A centrifuge's steel bowl is cooled from outside by boiling R134a. Design the tube that carries the refrigerant round it and on to the compressor.

Datum: rotor axis, x right, y back, z up from the bench. The bowl's outside is at radius 227, straight from z 140 to 279. A guard ring of inner radius 256 surrounds it, and foam will fill the space between.

The liquid arrives low on the right, near (230, 28, 144), in a 6 mm tube that is brazed 10 mm deep into yours. The way out is a slot in the guard ring at y 37, 16 mm wide, open upward from z 262. The compressor's socket takes an 8 mm tube: it is at (358, 37), mouth up at z 205, 10 mm deep.

Pressure is 10 bar. The tube will be soldered to the bowl. We need 2,500 a year.

Copper conducts well, solders to the bowl and bends easily when soft. The compressor's socket fixes the outside at 8 mm. A 0.9 mm wall leaves a 6.2 mm bore, which takes the 6 mm liquid tube as a brazing socket, so no fitting is needed. At 10 bar the wall sees 1 MPa × 6.2 / (2 × 0.9) = 3.4 MPa.

The tube lies against the bowl at a centre radius of 231 mm. Nearly four turns at an even 32 mm pitch climb from z 144 to z 271 and use almost all the straight wall. That puts about 5.8 m of tube on the bowl.

The outlet carries straight on as the suction pipe, so no joint is buried at that end. It leaves through the slot and turns down into the socket. Its bends have a 24 mm radius, three times the tube's diameter, to keep it from flattening.

The part in CadQuery (millimetres):

```python
"""Evaporator coil."""

from math import cos, radians, sin
import cadquery as cq


def polar(r, angle):
    return r * cos(radians(angle)), r * sin(radians(angle))


BOWL_R = 226
BOWL_T = 1
COIL_D, COIL_WALL, COIL_PITCH, COIL_Z, COIL_FROM, COIL_SWEEP, COIL_LEAD, COIL_TAIL, COIL_BEND = 8, 0.9, 32, 144, 12, 1428, 20, 37, 24
COIL_R = BOWL_R + BOWL_T + COIL_D / 2
SOCKET_Z = 205
SOCKET_DEPTH = 10
COIL_PATH = (
    cq.Wire.makeHelix(COIL_PITCH, COIL_PITCH * COIL_SWEEP / 360, COIL_R)
    .moved(cq.Location((0, 0, COIL_Z), (0, 0, 1), COIL_FROM))
    .Edges()[0]
)
COIL_IN, COIL_OUT = (cq.Vector(polar(1, COIL_FROM + sweep + 90)) for sweep in (0, COIL_SWEEP))
KNEE = COIL_PATH.endPoint() + COIL_OUT * COIL_TAIL
SUCTION = (358, KNEE.y)
SEATED = SOCKET_Z - SOCKET_DEPTH
SUCTION_LINE = [COIL_PATH.endPoint(), KNEE, cq.Vector(*SUCTION, KNEE.z), cq.Vector(*SUCTION, SEATED)]


def bent(points, radius):
    return cq.Wire.makePolygon(points).fillet(radius)


def coil_path():
    inlet = COIL_PATH.startPoint()
    lead = cq.Edge.makeLine(inlet - COIL_IN * COIL_LEAD, inlet)
    return cq.Wire.assembleEdges([lead, COIL_PATH, *bent(SUCTION_LINE, COIL_BEND).Edges()])


path = coil_path()
d = COIL_D
wall = COIL_WALL

start = cq.Plane(origin=COIL_PATH.startPoint() - COIL_IN * COIL_LEAD, normal=COIL_IN)

result = (
    cq.Workplane(start)
    .circle(d / 2)
    .circle(d / 2 - wall)
    .sweep(path, transition="transformed")
)
```
